This lever takes a worn surge protector off a 600 V DC string and clears its green flag from a window. Datum: pivot axis at the partition's face; X up, Y forward, Z outward (mm).

- Post: 2.5 diameter.
- Spring: 0.5 wire loop at X 11.5, Y 32.4, Z 4.1, pulling towards −X, 6 N falling to 1.4 N over 14.7.
- Copper strip: 0.8 thick at Z 1.3, slot 4.5 x 2 at X −4.25, Y 15.9; its 3.5 wide foot drops to solder (138 °C) at Y 23.4 to 30.4.
- Once free, swing 25° and cover the solder land, X −6 to −2.2.
- Stops: a notch, 12.1° above to 20° below the Y axis, in a wall at Y 36.4 to 37.2.
- Window: X 8 to 12.6, Z −6.3 to 5.3.
- Room: radius 41.3, X under 13.8; lid Z 7.2, but Z 4.7 at its collar, 4.3 diameter, round the post; beyond the wall, floor Z −8.2.

V-0. 200,000 a year.

One moulding moves the strip, shuts in the arc and carries the signal, so the three can't get out of step. It is injection moulded in green PBT-GF30 V0, which is self-extinguishing and stays solid at the solder's 138 °C.

A 1.3 mm plate glides on the partition, and the strip's foot passes through a 3.7 mm slot in it. After 25° the plate covers the land, with 6.9 mm between land and slot. The spring's peg ends 0.2 mm under the lid, so the plate can lift no further there and the arc's slit stays thin.

An oval peg, heat-staked over the strip, stops it turning. The solder carries 6 x 32.4 / 26.9 = 7 N.

The spring can bring (6 + 1.4) / 2 x 14.7 = 54 mJ to the stop. The flag's arm is therefore 4.5 mm wide, with a 3 mm radius at the root of the flank that strikes. The flag is an arc of 41 mm radius and moves 18 mm, clear of the window.

The model, in build123d:

```python
"""Lever. Carries strip, spring and green flag. Its plate is the arc shutter: it glides on the partition and shuts the land in.

Drawn with the pivot axis at X 6, Y 21.6 and the partition's face at Z 0.5; the brief counts from there.
"""

from math import cos, radians, sin, tan
from build123d import *

POLE = 18
DEPTH = 65
HALF = POLE / 2
DRAFT = 0.5
PLAY = 0.2
BLADE_Z = 1
BLADE_T = 1
CASE_Z = HALF - 0.1
SKIN = 1.2
ROOM_Z = CASE_Z - SKIN
TAB_W = 7
LAND_Y = 48.5
DECK_Z = BLADE_Z - BLADE_T / 2
LAND_Z = DECK_Z - PLAY
PIVOT = (6, 21.6)
POST_D = 2.4
HUB_D = 4.3
HUB_TOP = 5
LEVER_Z = (DECK_Z, DECK_Z + 1.3)
FLAG_R, FLAG_T, FLAG_Z, ARM_ANGLES, FLAG_END, SHUTTER_X = 41, 1, 7.3, (5, 12), 19.2, (-4.5, 19.5)
ARM_ROOT, ARM_FILLET = 36.5, 3
STRIP_X = 1.75
STRIP_Y = 30.5
STRIP_W = 6
STRIP_T = 0.8
LAP = 3.5
SOLDER_T = 0.25
JOGGLE = 30
KEY_Y, KEY_L, KEY_W, STAKE_RIM, STAKE_H = 37.5, 4.5, 2, 0.5, 0.6
LAP_Y, LAP_Z = (LAND_Y - TAB_W / 2, LAND_Y + TAB_W / 2), LAND_Z + SOLDER_T
JOGGLE_Y = LAP_Y[0] - 0.4 - (LEVER_Z[1] - LAP_Z) / tan(radians(JOGGLE)), LAP_Y[0] - 0.4
HOOKS_X = (-17.4, 17.5)
SPRING_Y = 54
SPRING_Z = 4.6
SPRING_WIRE = 0.5
LOOP_Z = SPRING_Z - SPRING_WIRE / 2
CUT = Mode.SUBTRACT


def level(z):
    return Plane.XY.offset(z)


def patch(x0, x1, y0, y1, mode=Mode.ADD):
    """A rectangle by its edges, in the open sketch."""
    with Locations(((x0 + x1) / 2, (y0 + y1) / 2)):
        Rectangle(abs(x1 - x0), abs(y1 - y0), mode=mode)


def from_pivot(radius, angle):
    return PIVOT[0] + radius * sin(radians(angle)), PIVOT[1] + radius * cos(radians(angle))


staked = True

low, high = ARM_ANGLES
seat = SHUTTER_X[1] - HOOKS_X[1]
with BuildPart() as lever:
    with BuildSketch(level(LEVER_Z[0])) as plate:
        Polygon((PIVOT[0] - 2, PIVOT[1]), (PIVOT[0] + 2, PIVOT[1]), (PIVOT[0] + 3, STRIP_Y), (SHUTTER_X[1], LAP_Y[0]),
                (SHUTTER_X[1], SPRING_Y + seat), from_pivot(ARM_ROOT, high), from_pivot(FLAG_R - FLAG_T / 2, high),
                from_pivot(FLAG_R - FLAG_T / 2, low), from_pivot(ARM_ROOT, low), (SHUTTER_X[0], SPRING_Y),
                (SHUTTER_X[0], JOGGLE_Y[0]), (STRIP_X - STRIP_W / 2, STRIP_Y), align=None)
        fillet(plate.vertices().group_by(Axis.X)[-1], seat)
        fillet(plate.vertices().sort_by_distance(from_pivot(ARM_ROOT, low))[0], ARM_FILLET)  # this flank of the arm strikes the stop
        patch(STRIP_X - (LAP + PLAY) / 2, STRIP_X + (LAP + PLAY) / 2, JOGGLE_Y[0] - 0.5, LAP_Y[1] + PLAY, CUT)
    extrude(amount=LEVER_Z[1] - LEVER_Z[0])
    with BuildSketch(level(LEVER_Z[0])) as flag:
        with Locations(PIVOT):
            Circle(FLAG_R)
            Circle(FLAG_R - FLAG_T, mode=CUT)
        Polygon(PIVOT, from_pivot(DEPTH, FLAG_END), from_pivot(DEPTH, low - 0.2), align=None, mode=Mode.INTERSECT)
    extrude(amount=FLAG_Z - LEVER_Z[0], taper=DRAFT)
    extrude(flag.sketch, -FLAG_Z - LEVER_Z[0], taper=DRAFT)
    # the spring's peg has a shoulder for the loop, and runs close under the lid to keep the shutter down
    hook = HOOKS_X[1], SPRING_Y
    for at, d, top in ((PIVOT, HUB_D, HUB_TOP), (hook, POST_D + 0.05, ROOM_Z - PLAY), (hook, POST_D + 2 * SPRING_WIRE, LOOP_Z)):
        with BuildSketch(level(LEVER_Z[0])), Locations(at):
            Circle(d / 2)
        extrude(amount=top - LEVER_Z[0], taper=DRAFT)
    with Locations(PIVOT):
        Cylinder(POST_D / 2 + 0.15, POLE, mode=CUT)
    with BuildSketch(level(LEVER_Z[1])) as peg, Locations((STRIP_X, KEY_Y)):
        SlotOverall(KEY_L - 0.1, KEY_W - 0.1, 90)
    extrude(amount=STRIP_T)
    with BuildSketch(level(LEVER_Z[1] + STRIP_T)) as head, Locations((STRIP_X, KEY_Y)):
        SlotOverall(KEY_L + 2 * STAKE_RIM, KEY_W + 2 * STAKE_RIM, 90)
    if staked:
        extrude(amount=STAKE_H)
    else:
        extrude(peg.sketch, STRIP_T + STAKE_H * head.sketch.area / peg.sketch.area)

result = lever.part
```
